A thumb-operated latch holds each folding arm of a spraying drone open. It needs a pivot.

- The latch is 35 mm wide, with a 5 mm reamed hole.
- It sits in a fork 35.2 mm wide inside and 46 mm outside, whose cheeks have 5 mm reamed holes in line.
- The latch rocks 20 degrees, a few times a day, and must turn freely.
- The arm's weight on a hard landing puts 220 N across the pivot, midway between the cheeks.
- The pivot must not creep out sideways, and a village workshop must be able to remove it with hand tools.
- It lives outdoors in dust and pesticide spray, without regular oiling.
- Yearly need: 1,200.

Shear is slight: 220 N over two sections of a 4.96 mm pin is 220 / (2 × 19.3) = 5.7 MPa. Bending governs. The cheeks' middles lie 40.6 mm apart, so 220 N at one point midway gives 220 × 40.6 / 4 = 2,233 N mm, and over a section modulus of 11.98 mm³ that is 186 MPa. Soft stainless 303 yields at about 240 MPa, and the latch's 35 mm bore spreads the load, which brings the stress down to about 106 MPa if it is even. The pin is strong enough, and corrosion and fit decide the rest, so I turn the pin from stainless 303, which cuts freely, and grind it to 4.96 mm. That leaves 0.04 mm in the reamed holes.

It is held by a standard E-clip at each end, which comes off with a screwdriver. The grooves are 4 mm in diameter and 0.8 mm wide. Their inner edges lie 46.3 mm apart, so the clips sit just outside the 46 mm fork with little end play.

The length of 51 mm leaves 1.55 mm of full metal and chamfer beyond each groove. Chamfers of 0.5 mm guide the pin through the three holes.

The part in CadQuery (millimetres):

```python
"""Latch pin."""

import cadquery as cq

LATCH_HOLE = 5
PIN_PLAY = 0.04
PIN_L = 51
CLIP_AT, CLIP_GROOVE_D, CLIP_GROOVE_W = 23.15, 4, 0.8  # grooves for a DIN 6799 clip, size 4
LEAD_IN = 0.5
hole = LATCH_HOLE

pin = (
    cq.Workplane("XY")
    .circle((hole - PIN_PLAY) / 2)
    .extrude(PIN_L / 2, both=True)
    .faces("<Z or >Z")
    .edges()
    .chamfer(LEAD_IN)
)

groove = (
    cq.Workplane("XY")
    .workplane(offset=CLIP_AT)
    .circle(hole)
    .circle(CLIP_GROOVE_D / 2)
    .extrude(CLIP_GROOVE_W)
)

result = pin.cut(groove).cut(groove.mirror("XY"))
```
